- Keeps the free end of a long ball screw from whirling inside a hollow rod. 12 a year.
- Datum: the face toward the motor.
- The screw's tip carries a ball bearing 40 × 80 × 18, held on its far side by a 50 mm washer and an M16 screw.
- The rod's bore is honed to 120 mm and slides past at up to 1 m/s.
- The screw turns at up to 1,200 rpm. Up to 1.4 m of it stands free beyond the nut, and would whirl at about that speed.
- Air must pass as the rod moves.
- Nobody can reach this place to grease it.

Dry sliding on honed steel, out of reach for years, asks for a material that needs no oil and won't score the bore. I choose phenolic laminate, turned to a ring.

It is 119.6 mm outside, so it has 0.2 mm all round: free to slide, yet close enough to catch the screw before it bows. Chamfers of 2 mm stop its edges from digging in.

The bearing presses into a 79.92 mm seat, 18 mm deep. A 6 mm lip beyond it narrows to 72 mm, which holds the outer ring and still lets the 50 mm washer through. Total height is 24 mm.

A closed ring would act as a pump piston, so four 10 mm holes on a 100 mm circle let air across. They leave nearly 5 mm of laminate on either side.

CAD program (CadQuery, mm):

```python
"""Screw steady."""

import cadquery as cq

TAIL_BEARING = (40, 80, 18)
SHRUNK = 0.08
LEAD_IN = 1
ROD_D = 140
ROD_WALL = 10
BAND_PLAY = 0.4

ROD_BORE = ROD_D - 2 * ROD_WALL  # honed


def make_screw_steady():
    """Holds the bearing in which the screw's free end turns, and slides in the rod's honed bore; of phenolic laminate, which runs dry."""
    width, height, seat, outside = TAIL_BEARING[2], TAIL_BEARING[2] + 6, TAIL_BEARING[1] - SHRUNK, ROD_BORE - BAND_PLAY
    return (
        cq.Workplane("XY")
        .circle(outside / 2)
        .extrude(height)
        .edges("%CIRCLE")
        .chamfer(2)
        .faces("<Z")
        .workplane(origin=(0, 0, 0))
        .cboreHole(72, seat, width)
        .faces("<Z")
        .edges(cq.selectors.RadiusNthSelector(0))
        .chamfer(LEAD_IN)
        .faces(">Z")
        .workplane(origin=(0, 0, 0))
        .polarArray(100 / 2, 45, 360, 4)
        .hole(10)
    )


result = make_screw_steady()
```
